On a welding robot, the arm's cables, welding lead and gas hose rise through the middle of the turning base. They need a closed, dry space in which to twist before they leave through a rubber gland.

Heights are from the floor, on the base axis.
- The turret has a round socket of 60.2 mm bore, open upward, from 177 to 204 mm. A shaft seal lies directly below it.
- A fixed sleeve of 50 mm diameter ends at 180 mm. The part turns round it by ±168° without touching.
- The gland is a bought plug for a 54 mm bore, 22 mm deep, with a 62 mm rim.
- The cables turn upward at about 50 mm. They need at least 350 mm from there to the gland's underside.
- Loads are only the pull and twist of the cables.
- Among the cables are the motors' 220 V wires, which run here as single wires without a jacket.
- Splash water and spatter outside.
- 500 a year.

Socket and gland leave a plain tube as the simplest answer, 60 mm outside and 54 mm inside. That is a stock size of drawn 6061, so the part is sawn to length, deburred and painted outside, except for the lower 26 mm, which stay bare for the bond. The one hole, for an earth screw, is cut after painting.

The foot stands at 178 mm, 1 mm clear of the seal. The top is at 470 mm, which makes the tube 292 mm long. The gland's underside is then at 448 mm, and the cables have nearly 400 mm in which to take 168° each way.

The lower 26 mm sit in the socket with 0.1 mm all round, which suits an adhesive. The bond covers π × 60 × 26 = 4,900 mm², ample for cable loads, and closes the joint against water without screws or a flange. The socket has no shoulder, so a gauge that stands on the sleeve's end holds the tube's top 470 − 180 = 290 mm above it until the adhesive has set; more than 1 mm lower, and the foot would press on the seal. The socket's rim is left as cast, too rough to gauge that 1 mm from. The adhesive goes on the tube, so that the rim wipes the surplus off outside, away from the seal. The 3 mm wall leaves 2 mm between bore and sleeve.

The tube is metal round 220 V wires, and adhesive parts it from the earthed turret, so without an earth of its own a chafed wire could make it live. An M4 hole is therefore tapped through the wall at 459 mm, on the −x side, where the gland's rubber covers the screw's tip. Round the hole a 10 mm flat is milled 0.5 mm deep through the paint, so that a serrated washer bites bare metal all round; the round tube would fall away 0.3 mm under the sides of an 8 mm washer. The 2.5 mm of wall left there hold three and a half turns of thread.

An M4 × 6 screw with that washer holds a 2.5 mm² earth lead. Its tip reaches some 2 mm into the gland, which goes in first, turned so that no cable hole lies behind the screw. The lead runs to a screw of its own on the turret, whose designer is asked for an M4 tapped hole, 8 mm deep, in a bare face near the tube's top.

The part in CadQuery (millimetres):

```python
"""Cable tower."""

import cadquery as cq

DOME_TOP = 180
TOWER_D = 60
TOWER_WALL = 3
TOWER_FOOT = DOME_TOP - 2
TOWER_TOP = 470
EARTH_M, EARTH_LEVEL = 4, 459  # tapped M4, drawn at the thread's full diameter
EARTH_FLAT_D, EARTH_FLAT_DEPTH = 10, 0.5  # bare metal for the earth screw's washer


tower = (
    cq.Workplane("XY", origin=(0, 0, TOWER_FOOT))
    .circle(TOWER_D / 2)
    .circle(TOWER_D / 2 - TOWER_WALL)
    .extrude(TOWER_TOP - TOWER_FOOT)
)

# The earth screw's flat and hole, cut from 1 mm outside the tube through its -x wall only
for d, depth in ((EARTH_FLAT_D, EARTH_FLAT_DEPTH), (EARTH_M, 2 * TOWER_WALL)):
    tower = tower.cut(
        cq.Workplane("YZ", origin=(-TOWER_D / 2 - 1, 0, EARTH_LEVEL))
        .circle(d / 2)
        .extrude(depth + 1)
    )

result = tower
```
